- Toothed sector by which a hand lever charges a circuit breaker's closing spring when the supply is dead.
- Datum: the cam shaft's axis; angles from horizontal rearward, turning upward; lever at rest.
- Bearing: it swings on a round flange, 42 mm in diameter and 6.5 mm long. A bearing housing and the lever's arm stand at the flange's two ends.
- Pinion: axis 72 mm away at 120°; module 2, 20 teeth, 20° pressure angle, profile shift −0.3, 10 mm wide.
- Drive pin: 12 mm in diameter, fixed in the sector 38 mm from the axis at 88°. The lever's arm pushes it, and slots limit its travel.
- Motion: 47° toward higher angles and back, at hand speed.
- Load: 250 N on the lever, 85 mm from the axis, so 21 N m.
- Indoors, up to 40 °C; 2,000 a year.

Axes 72 mm apart at module 2 give 72 teeth for the pair, so a full wheel here would have 52. Its shift of +0.3 balances the pinion's −0.3.

Only part of that wheel is needed. A stroke of 47° uses 47 / 6.92 = 6.8 pitches; ten teeth, from 59° to 128°, leave more than one pitch spare at each end.

The tooth force is 250 × 85 / 52 = 0.41 kN. With a form factor of 0.4, a 6 mm tooth sees 410 / (6 × 2 × 0.4) = 85 MPa. At hand speed and in occasional use, unhardened S355 will do, and the laser can cut the teeth with the outline.

Round the flange the sector is a closed ring, 54 mm outside, so it can't lift off under the tooth force. Its bore of 42.2 mm runs freely. The 6 mm thickness leaves 0.5 mm of side play.

The 12 mm hole is reamed for the drive pin, which is then welded in. Zinc plating follows.

The part in CadQuery (millimetres):

```python
"""Lever sector. It rides on the lever's boss, and turns the lay shaft through a one-way clutch: twelve strokes of at most 0.18 kN charge the spring"""

import math
import cadquery as cq

O = (0, 0)


def sin(angle):
    return math.sin(math.radians(angle))


def cos(angle):
    return math.cos(math.radians(angle))


def radial(centre, radius, angle):
    return centre[0] + radius * cos(angle), centre[1] + radius * sin(angle)


def rel(point, origin):
    return point[0] - origin[0], point[1] - origin[1]


END_PLAY = 0.2
CAM = (66, 150)
SHIFT = 0.3
BACKLASH = 0.12
HAND_MODULE = 2
SECTOR_TEETH = 52
SECTOR_SPAN = (9, 18)
LEVER_STOP_R = 38
LEVER_STOP_ANGLE = 88
LEVER_STOP_D = 12
LEVER_STOP = radial(CAM, LEVER_STOP_R, LEVER_STOP_ANGLE)
LEVER_ARM_T = 6
LEVER_FLANGE_D = 42


def teeth(count, shift, module, span):
    """A wedge of an involute gear of 20 degrees, from the first tooth of the span to the last."""
    pitch = module * count / 2
    base, root, tip = pitch * cos(20), pitch + module * (shift - 1.25), pitch + module * (shift + 1)

    def involute(radius):
        angle = math.acos(base / radius)
        return math.tan(angle) - angle

    thickness = module * (math.pi / 2 + 2 * shift * sin(20) / cos(20)) - BACKLASH / 2
    flank = [(r, math.degrees(thickness / 2 / pitch + involute(pitch) - involute(r))) for r in (root, (root + tip) / 2, tip)]
    step = 360 / count
    first, last = span
    # the wedge's sides meet the straight root lands at their middles
    land = root * cos(step / 2 - flank[0][1])

    profile = cq.Workplane("XY").moveTo(*O).lineTo(*radial(O, land, (first - 0.5) * step))
    for k in range(first, last + 1):
        rising = [radial(O, r, k * step - half) for r, half in flank]
        falling = [radial(O, r, k * step + half) for r, half in reversed(flank)]
        profile = (
            profile.lineTo(*rising[0])
            .threePointArc(*rising[1:])
            .lineTo(*falling[0])
            .threePointArc(*falling[1:])
        )
    return profile.lineTo(*radial(O, land, (last + 0.5) * step)).close()


sector = (
    cq.Workplane("XY")
    .circle(LEVER_FLANGE_D / 2 + 6)
    .extrude(LEVER_ARM_T)
    .union(teeth(SECTOR_TEETH, SHIFT, HAND_MODULE, SECTOR_SPAN).extrude(LEVER_ARM_T))
    .faces(">Z")
    .workplane(origin=(0, 0, 0))
    .hole(LEVER_FLANGE_D + END_PLAY)
    .pushPoints([rel(LEVER_STOP, CAM)])
    .hole(LEVER_STOP_D)
)

result = sector
```
